A servo's fastest compound gear turns at 5,700 rpm on this arbor, which receives 47 mN m from a pressed-on wheel and passes it to the next one. Heights are from the case's underside: the lower ball bearing (1.5 mm bore) spans 15.9 to 17.1 mm, the upper one (2 mm bore) 22.2 to 23.7 mm; the pressed-on wheel lies at 17.25 to 18.25 mm and has a bore of nine-tooth form, module 0.3, shift +0.45, 2.985 mm over the tips; the driven wheel, 33 teeth with shift -0.45, lies at 20.85 to 22.05 mm on an axis 6.3 mm away. Between these two, a 12.66 mm wheel turns 8.64 mm from the axis. The gearbox is greased, and 1,500 arbors a year are needed.

One tooth form serves both jobs. Nine teeth of module 0.3 are hobbed in one pass from 17.25 to 22.15 mm. The upper length, 3.53 mm over the tips, is the pinion. The lowest millimetre is ground to 3.0 mm as a splined seat, 0.015 mm larger than the wheel's bore. The step between them stops the wheel, which is pressed on from below.

Collar and journals are thinner than the 2.22 mm tooth root, so the hob runs out freely at both ends. The journals are ground to 1.495 and 1.995 mm, a close slip fit in the bearings, and the arbor has 0.05 mm of end play.

The pinion's flanks see about 1,750 MPa at full torque, so the arbor is 16MnCr5, case-hardened. It passes the middle wheel with 0.5 mm to spare.

The model, in FreeCAD:

```python
"""First arbor."""

import FreeCAD as App
import Part
from FreeCAD import Vector
from math import acos, cos, degrees, pi, radians, sin, tan


def polar(centre, radius, angle):
    return Vector(centre[0] + radius * cos(radians(angle)), centre[1] + radius * sin(radians(angle)), 0)


STAGES = {1: (0.3, 8, 31, 0.5), 2: (0.3, 9, 33, 0.45), 3: (0.3, 10, 41, 0.4), 4: (0.4, 11, 38, 0.4)}
PRESSURE_ANGLE = 20
PINION_THINNING = 0.008
TOPPING = {1: 0.04, 2: 0.02, 3: 0, 4: 0}  # gives the smallest pinions a tip land
PINION_D = {k: m * (small + 2 + 2 * shift) - 2 * TOPPING[k] for k, (m, small, _, shift) in STAGES.items()}
WHEEL_Z = {1: (17.25, 18.25), 2: (20.85, 22.05), 3: (18.45, 20.65), 4: (13.75, 18.25)}
END_PLAY = 0.05
RELIEF_H = 0.1
TIP_CHAMFER = 0.15
RUNNING = 0.015
SLIP = 0.005
PIT = 13.4
DECK_UNDER = 15.8
DECK = 16.9
ROOF = 22.4
SMALL_BUSH, LARGE_BUSH, LONG_BUSH, FLANGE_T = (2, 3, 3.6, 1), (3, 4.5, 5.2, 1.2), (2.5, 4, 4.8, 2.5), 0.2
UPPER_BUSH, LOWER_BUSH = {2: SMALL_BUSH, 3: LARGE_BUSH}, {2: SMALL_BUSH, 3: LONG_BUSH}
BUSH_FLOOR = {2: DECK, 3: PIT}
DECK_BEARING = (1.5, 4, 1.2, 0.6, 7)
ROOF_BEARING = (2, 5, 1.5, 0.8, 7)
DECK_BEARING_Z, ROOF_BEARING_Z = DECK_UNDER + RELIEF_H, ROOF - FLANGE_T
SEAT_D = {1: 3, 2: 3.3, 3: 4.9}
COLLAR_D = {1: 2.1, 2: 2.4, 3: 3.5}
ARBOR_LOW = {1: DECK_BEARING_Z + DECK_BEARING[2], **{k: z + FLANGE_T + END_PLAY for k, z in BUSH_FLOOR.items()}}
ARBOR_HIGH = ROOF - FLANGE_T - END_PLAY
PINION_Z = {1: (DECK + END_PLAY, WHEEL_Z[1][1] + END_PLAY), 2: (WHEEL_Z[1][1], ARBOR_HIGH), 3: (WHEEL_Z[3][0], WHEEL_Z[2][0]), 4: (WHEEL_Z[4][0], WHEEL_Z[3][0])}
JOURNAL_D = {1: (DECK_BEARING[0] - SLIP, ROOF_BEARING[0] - SLIP), **{k: (LOWER_BUSH[k][0] - RUNNING, UPPER_BUSH[k][0] - RUNNING) for k in BUSH_FLOOR}}
JOURNAL_END = {1: (DECK_BEARING_Z + END_PLAY, ROOF_BEARING_Z + ROOF_BEARING[2] - RELIEF_H),
               **{k: (z - LOWER_BUSH[k][3] + END_PLAY, ROOF + UPPER_BUSH[k][3]) for k, z in BUSH_FLOOR.items()}}
ARBOR_STEPS = {  # (diameter, up to which height) between the two journals, from below
    1: [(COLLAR_D[1], WHEEL_Z[1][0]), (SEAT_D[1], WHEEL_Z[1][1]), (PINION_D[2], ARBOR_HIGH)],
    2: [(COLLAR_D[2], PINION_Z[3][0]), (PINION_D[3], PINION_Z[3][1]), (SEAT_D[2], WHEEL_Z[2][1]), (COLLAR_D[2], ARBOR_HIGH)],
    3: [(COLLAR_D[3], PINION_Z[4][0]), (PINION_D[4], PINION_Z[4][1]), (SEAT_D[3], WHEEL_Z[3][1]), (COLLAR_D[3], ARBOR_HIGH)],
}


def turned(points):
    """The solid that a half section (radius, height) sweeps about z."""
    # drawn on the -x side, so that the seam falls in a tooth gap
    corners = [Vector(-r, 0, z) for r, z in dict.fromkeys((round(r, 6), round(z, 6)) for r, z in points)]
    section = Part.Face(Part.makePolygon(corners + corners[:1]))
    return section.revolve(Vector(0, 0, 0), Vector(0, 0, 1), 360)


def tooth_outline(module, teeth, shift, tip_d, thinning):
    """An involute spur gear with one tooth on +x."""
    pitch_r, tip_r, angle = module * teeth / 2, tip_d / 2, radians(PRESSURE_ANGLE)
    base_r, root_r = pitch_r * cos(angle), pitch_r - module * (1.25 - shift)
    thickness = module * (pi / 2 + 2 * shift * tan(angle)) - thinning

    def flank(r, side, tooth):
        roll = acos(min(1, base_r / r))
        half = thickness / (2 * pitch_r) + tan(angle) - angle - tan(roll) + roll
        return polar((0, 0), r, 360 * tooth / teeth + side * degrees(half))

    foot_r = max(base_r, root_r)
    radii = [foot_r + (tip_r - foot_r) * (k / 4) ** 1.5 for k in range(5)]
    curves = []
    for k in range(teeth):
        rising = [flank(r, -1, k) for r in radii]
        falling = [flank(r, 1, k) for r in reversed(radii)]
        if foot_r > root_r:
            curves.append(Part.LineSegment(flank(root_r, -1, k), rising[0]))
        curves.append(Part.Arc(*rising[:3]))
        curves.append(Part.Arc(*rising[2:]))
        curves.append(Part.Arc(rising[-1], polar((0, 0), tip_r, 360 * k / teeth), falling[0]))
        curves.append(Part.Arc(*falling[:3]))
        curves.append(Part.Arc(*falling[2:]))
        if foot_r > root_r:
            curves.append(Part.LineSegment(falling[-1], flank(root_r, 1, k)))
        root_middle = polar((0, 0), root_r, 360 * (k + 0.5) / teeth)
        curves.append(Part.Arc(flank(root_r, 1, k), root_middle, flank(root_r, -1, k + 1)))
    return Part.Face(Part.Wire([curve.toShape() for curve in curves]))


def pinion_outline(stage):
    module, teeth, _, shift = STAGES[stage]
    return tooth_outline(module, teeth, shift, PINION_D[stage], PINION_THINNING)


def arbor_steps(k):
    """An arbor's diameters from below, each with its lower and upper height."""
    steps = [(JOURNAL_D[k][0], ARBOR_LOW[k]), *ARBOR_STEPS[k], (JOURNAL_D[k][1], JOURNAL_END[k][1])]
    return [(d, low, high) for (d, high), low in zip(steps, [JOURNAL_END[k][0]] + [z for _, z in steps])]


def arbor_profile(k):
    """Its half section; both ends and the free end of the wheel's seat are chamfered."""
    points = [(d / 2, z) for d, low, high in arbor_steps(k) for z in (low, high)]
    seat_end = (SEAT_D[k] / 2, WHEEL_Z[k][0 if k == 1 else 1])
    for (r, z), upper_end in ((points[0], False), (points[-1], True), (seat_end, k != 1)):
        at = points.index((r, z))
        points[at:at + 1] = [(r, z - TIP_CHAMFER), (r - TIP_CHAMFER, z)] if upper_end else [(r - TIP_CHAMFER, z), (r, z + TIP_CHAMFER)]
    return points


k = 1

toothed = (*PINION_Z[k + 1], *WHEEL_Z[k])
bottom, height = min(toothed), max(toothed) - min(toothed)
shaft = turned([(0, JOURNAL_END[k][0]), *arbor_profile(k), (0, JOURNAL_END[k][1])])
teeth = pinion_outline(k + 1).extrude(Vector(0, 0, height)).translated(Vector(0, 0, bottom))
gaps = Part.makeCylinder(PINION_D[k + 1], height, Vector(0, 0, bottom)).cut(teeth)

result = shaft.cut(gaps).removeSplitter()
Part.show(result)
```
